Inside a door lock, two coil springs lie side by side and push a slide toward the latch, and this piece keeps them from buckling; the lock needs one, so 100,000 a year. Measured from the knob axis with the latch toward +x, the springs stand on a frame floor whose faces are at x = -19.5 and -21 mm, centred at y = ±9 mm; they are 6.2 mm outside, of 0.5 mm wire, and shorten from 29.5 to 14.3 mm. The floor has a slot of 3.8 x 1.7 mm behind each spring, and a round cover of 25.5 mm inside radius closes the space behind the floor; the floor takes the springs' thrust, so only light side forces act here, in a greased, unsealed chassis.

A spring almost 30 mm long and 6 mm thick bows when it is pressed, so each needs a core. Both cores can be one flat blank: a U of 1.5 mm DC01 whose two prongs pass through the floor's slots into the springs. It is stamped in one hit, tumbled and zinc plated.

The prongs are 3.6 mm wide. Their diagonal is 3.9 mm, which clears the 5.2 mm inside the coils. They reach 13.5 mm past the floor, and at full stroke the spring is 14.3 mm long, so the slide stops 0.8 mm short of their rounded tips. The bridge behind the floor is 3.3 mm deep at its middle and slopes toward its ends to follow the round cover. The cover then keeps the piece from backing out, and it needs no fastening.

CAD program (CadQuery, mm):

```python
"""Spring seat."""

import cadquery as cq

FRAME_T = 1.5
FRAME_BACK = -19.5
SPRING_Y = 9
PRONG_W = 3.6
PRONG_L = 13.5

back, y0, y1 = FRAME_BACK - FRAME_T, SPRING_Y - PRONG_W / 2, SPRING_Y + PRONG_W / 2
tip = FRAME_BACK + PRONG_L

# The half above the x axis: (x, y, corner radius)
half = [(back, y0, 0.1), (tip, y0, 1), (tip, y1, 1), (back - 1.9, y1, 0.8), (back - 3.3, 4, 6)]
corners = half + [(x, -y, r) for x, y, r in reversed(half)]

result = cq.Workplane("XY").polyline([(x, y) for x, y, r in corners]).close().extrude(FRAME_T)
for x, y, r in corners:
    corner = cq.selectors.NearestToPointSelector((x, y, FRAME_T / 2))
    result = result.edges("|Z").edges(corner).fillet(r)
```
